The fitter should see how the valve's disc stands right at the air drive, even with the switch box taken off. We need a mark that sits on the end of the drive's shaft and turns with it.

Heights are from the drive's top face, on the shaft's axis:
- The shaft is 16 mm thick and ends at 20 mm.
- From 10 mm up it has two flats, 12 mm apart. The disc lies parallel to them.
- A groove, 14.8 mm in diameter, runs from 5.5 to 8 mm.
- Round the shaft's foot lie a 30 mm washer up to 0.5 mm, a 26 mm washer up to 1.5 mm and a 23 mm clip up to 2.8 mm.

The switch box's shaft plugs into a slot in the shaft's end, so stay below 20 mm. A bracket limits the radius to 26 mm; its two upright sheets, 50 mm wide and 29 mm high, stand on opposite sides of the shaft, and the other two sides are open. It carries no load but a water jet. 3,000 a year.

A hollow cap, 38 mm across and 18 mm high, shows through the bracket's two open sides and leaves room below for the washers and the clip. I mould it in ABS with walls of about 2 mm. Two ridges down its sides lie parallel to the flats, so they point along the disc.

The hub's hole is 12.2 mm across its flats, and the hub rests on the ledges where the shaft's flats begin. That puts the cap's rim 1 mm above the drive and its top 1 mm below the shaft's end, clear of the slot's mouth.

Two moulded hooks snap into the groove, so no screw is needed. They are 6 mm wide and about 1.3 mm thick, and must bend 0.4 mm over some 9 mm: 1.5 × 1.3 × 0.4 / 9² = 1.0% strain, which ABS takes. Their sloped ends spread them over the shaft. Once in, they leave 0.2 mm of lift. The hub is cut away round them so that they can bend.

The model, in FreeCAD:

```python
"""Pointer. Heights are from the cap's rim, which sits 1 mm above the drive's top face."""

import math
import FreeCAD as App
import Part
from FreeCAD import Vector

UP = Vector(0, 0, 1)
PINION_NECK = 16
HEAD_FLATS = 12
HEAD_H = 10
POINTER_D, POINTER_H = 38, 18
HOOK_W, HOOK_T, HOOK_Z, BARB, BARB_H = 6, 1.2, 3, 0.4, 3.8  # two hooks snap into the groove of the drive's shaft


def rounded(points):
    """A polygon; a third number rounds that corner."""
    corners = [Vector(p[0], 0, p[1]) for p in points]
    arcs, ends = [], []
    for i, p in enumerate(points):
        corner = corners[i]
        if p[2:]:
            back = (corners[i - 1] - corner).normalize()
            on = (corners[(i + 1) % len(corners)] - corner).normalize()
            half = back.getAngle(on) / 2
            inward = (back + on).normalize()
            reach = p[2] / math.tan(half)
            start, end = corner + back * reach, corner + on * reach
            middle = corner + inward * (p[2] / math.sin(half) - p[2])
            arcs.append(Part.Arc(start, middle, end).toShape())
            ends.append((start, end))
        else:
            arcs.append(None)
            ends.append((corner, corner))
    edges = []
    for i, arc in enumerate(arcs):
        if arc:
            edges.append(arc)
        edges.append(Part.LineSegment(ends[i][1], ends[(i + 1) % len(ends)][0]).toShape())
    return Part.Face(Part.Wire(edges))


def spun(points):
    return rounded(points).revolve(Vector(0, 0, 0), UP, 360)


def tapered_box(length, width, z, height, taper):
    """A centred block from z up, or down if height is negative; it narrows by taper degrees on each side."""
    wires = []
    for rise in (0, height):
        inset = abs(rise) * math.tan(math.radians(taper))
        x, y = length / 2 - inset, width / 2 - inset
        wires.append(Part.makePolygon([
            Vector(-x, -y, z + rise),
            Vector(x, -y, z + rise),
            Vector(x, y, z + rise),
            Vector(-x, y, z + rise),
            Vector(-x, -y, z + rise),
        ]))
    return Part.makeLoft(wires, True, True)


def keyed_hole(d, across, z, below, above):
    """A moulded hole with two flats that slips over a shaft's end; it narrows upwards, faster above z."""
    parts = []
    for length, taper in ((-below, -0.7), (above, 2)):
        radius = d / 2 + 0.1
        end_radius = radius - abs(length) * math.tan(math.radians(taper))
        way = UP if length > 0 else Vector(0, 0, -1)
        cone = Part.makeCone(radius, end_radius, abs(length), Vector(0, 0, z), way)
        parts.append(cone.common(tapered_box(d + 1, across + 0.2, z, length, taper)))
    return parts[0].fuse(parts[1])


def hook_window():
    """The room between the pointer's hooks, from their barbs up."""
    return tapered_box(PINION_NECK + 0.2, HOOK_W + 0.4, HOOK_Z + BARB_H, POINTER_H, -3)


r, neck = POINTER_D / 2, PINION_NECK / 2
part = spun([
    (r, 0),
    (r - 0.6, POINTER_H, 3),
    (0, POINTER_H),
    (0, POINTER_H - HEAD_H + 1),
    (9.4, POINTER_H - HEAD_H + 1),
    (9.6, POINTER_H - 2),
    (r - 2.5, POINTER_H - 2, 1),
    (r - 2, 0),
])

# ridges in line with the disc
ridge_h = POINTER_H - 3
ridge = Part.makeCone(1.5, 1.5 - ridge_h * math.tan(math.radians(2)), ridge_h, Vector(-r, 0, 0))
part = part.fuse(ridge).fuse(ridge.rotated(Vector(0, 0, 0), UP, 180))

part = part.cut(keyed_hole(PINION_NECK, HEAD_FLATS, POINTER_H, HEAD_H, 1))

# the hub is parted for the hooks
part = part.cut(tapered_box(PINION_NECK + 6, HOOK_W + 4, POINTER_H - 2, -HEAD_H, -1))

hooks = tapered_box(PINION_NECK + 2 * HOOK_T, HOOK_W, HOOK_Z, POINTER_H - HOOK_Z - 1, -3)
part = part.fuse(hooks)
part = part.cut(hook_window())

barb_room = spun([
    (0, HOOK_Z),
    (neck + HOOK_T / 2, HOOK_Z),
    (neck - BARB, HOOK_Z + BARB_H - 0.4),
    (neck - BARB, HOOK_Z + BARB_H),
    (0, HOOK_Z + BARB_H),
])
# the seam is turned away from the hooks
part = part.cut(barb_room.rotated(Vector(0, 0, 0), UP, 90))

result = part.removeSplitter()
Part.show(result)
```
